Children hold a toy's leash by a soft loop that sticks out behind a small plastic pod, and it should take four fingers, together up to 55 mm wide and 20 mm thick. Inside the pod a post 4.7 mm thick holds the loop, above a seat that lies 1.05 mm below the axis of the pod's side holes; from the post's axis, the loop leaves through 4.4 mm round holes in the pod's sides, 16 mm to the left and right, and the pod's rear end lies 6.5 mm behind. It may be pulled with 90 N, must not hurt when it hits a face, and is needed 100,000 times a year.

Softness and a 90 N pull point to TPU, and moulding makes the loop and its fixing in one piece, with no knot or joint to fail.

The strand is round, 4.2 mm thick, to fit the pod's side holes and to have no edge against the fingers. The loop is 71 mm wide and reaches 35 mm back, measured at the strand's middle. That leaves an opening nearly 67 mm wide and 26 mm deep behind the pod. Its corners have a 17 mm radius, so the strand curves gently.

At the middle of the front run a flat eye, 8.8 mm across and 2.1 mm thick, slips over the post through a 4.9 mm hole. The thinnest section is the 3 × 2.1 mm neck beside the eye: half of 90 N over 6.3 mm² is 7 MPa, well within TPU's strength. It will stretch before it breaks.

The part in OpenSCAD (millimetres):

```openscad
// Loop handle. Drawn from the eye that the pod's rear screw boss holds.

$fn = 96;
eps = 0.01;

BOSS_D = 4.8;
LOOP_W = 71;
LOOP_L = 35;
LOOP_CORNER = 17;
LOOP_D = 4.2;

eye = BOSS_D / 2 + 2;
corner_x = LOOP_W / 2 - LOOP_CORNER;

// Quarter bend about the origin, from +x to +y
module bend() {
    rotate_extrude(angle = 90)
        translate([LOOP_CORNER, 0])
            circle(d = LOOP_D);
}

// Right half of the loop, from the eye to the middle of the grip
module half_loop() {
    translate([eye + 1.5, 0, 0])
        rotate([0, 90, 0])
            cylinder(d = LOOP_D, h = corner_x - eye - 1.5 + eps);

    translate([corner_x, LOOP_CORNER, 0])
        rotate([0, 0, -90])
            bend();

    translate([LOOP_W / 2, LOOP_CORNER - eps, 0])
        rotate([-90, 0, 0])
            cylinder(d = LOOP_D, h = LOOP_L - 2 * LOOP_CORNER + 2 * eps);

    translate([corner_x, LOOP_L - LOOP_CORNER, 0])
        bend();

    translate([-eps, LOOP_L, 0])
        rotate([0, 90, 0])
            cylinder(d = LOOP_D, h = corner_x + 2 * eps);
}

module boss_eye() {
    linear_extrude(LOOP_D / 2, center = true)
        difference() {
            union() {
                circle(eye);
                square([2 * eye + 6, LOOP_D - 1.2], center = true);
            }
            circle(BOSS_D / 2 + 0.05);
        }
}

union() {
    half_loop();
    mirror([1, 0, 0]) half_loop();
    boss_eye();
}
```
